Rain and dust must stay out of a small camera housing where its rear cover is screwed on. The housing has a membrane vent, so no pressure acts on the joint.

Sizes are from the centre of the joint face.
- Housing and cover: 44 × 47 mm outside, corners of 7 mm radius. The housing's wall is 2 mm thick.
- Two M2 screws at 19.5 mm above and below centre pass through the joint. Each runs in a 4 mm stop on the cover, which meets a 6 mm boss in the housing. The bosses' bores are blind.
- The stops hold the faces 1.4 mm apart.
- Water must not creep in along the screws either.
- The cover comes off for service, at -10 to 30 °C; in flight it is as cold as -55 °C.
- One piece a year.

With stops fixing the gap at 1.4 mm, the seal's squeeze depends only on its thickness. Soft closed-cell foam of 2 mm is pressed by 30%, enough to follow printed faces without much force from two M2 screws.

The frame is as wide as the housing's wall, 2 mm, with the same outer corners and 5 mm radii inside. At each screw it widens to a 7 mm ring with a 4 mm hole that fits round the stop. The ring seals on the boss, so water that follows a screw's thread is still kept outside the housing.

It is laser-cut in one piece, which leaves no joint in the frame and needs no cutting die for a single gasket.

CAD program (FreeCAD, mm):

```python
"""Camera gasket."""

import math

import FreeCAD as App
import Part
from FreeCAD import Vector

FOAM_T = 2
CAMERA_W = 44
CAMERA_H = 47
CAMERA_EDGE_R = 7
CAMERA_WALL = 2
COVER_SCREW_Y = 19.5
COVER_BOSS_D = 6
COVER_STOP_D = 4
COVER_SCREWS = ((0, -COVER_SCREW_Y), (0, COVER_SCREW_Y))


def round_corners(solid, half_width, radius):
    """Fillet the four upright edges at x = +-half_width."""
    edges = [
        e for e in solid.Edges
        if abs(e.CenterOfMass.z - FOAM_T / 2) < 1e-4
        and abs(abs(e.CenterOfMass.x) - half_width) < 1e-4
    ]
    return solid.makeFillet(radius, edges)


outer = Part.makeBox(CAMERA_W, CAMERA_H, FOAM_T, Vector(-CAMERA_W / 2, -CAMERA_H / 2, 0))
outer = round_corners(outer, CAMERA_W / 2, CAMERA_EDGE_R)

# Opening, with the screw bosses reaching in from the two short walls
x = CAMERA_W / 2 - CAMERA_WALL
y = CAMERA_H / 2 - CAMERA_WALL
boss_r = COVER_BOSS_D / 2 + 0.5
boss_x = math.sqrt(boss_r**2 - (y - COVER_SCREW_Y)**2)
boss_y = COVER_SCREW_Y - boss_r

opening = Part.Wire([
    Part.makeLine(Vector(-x, -y, 0), Vector(-boss_x, -y, 0)),
    Part.Arc(Vector(-boss_x, -y, 0), Vector(0, -boss_y, 0), Vector(boss_x, -y, 0)).toShape(),
    Part.makeLine(Vector(boss_x, -y, 0), Vector(x, -y, 0)),
    Part.makeLine(Vector(x, -y, 0), Vector(x, y, 0)),
    Part.makeLine(Vector(x, y, 0), Vector(boss_x, y, 0)),
    Part.Arc(Vector(boss_x, y, 0), Vector(0, boss_y, 0), Vector(-boss_x, y, 0)).toShape(),
    Part.makeLine(Vector(-boss_x, y, 0), Vector(-x, y, 0)),
    Part.makeLine(Vector(-x, y, 0), Vector(-x, -y, 0)),
])
inner = Part.Face(opening).extrude(Vector(0, 0, FOAM_T))
inner = round_corners(inner, x, CAMERA_EDGE_R - CAMERA_WALL)

result = outer.cut(inner)
for sx, sy in COVER_SCREWS:
    result = result.cut(Part.makeCylinder(COVER_STOP_D / 2, FOAM_T, Vector(sx, sy, 0)))

Part.show(result)
```
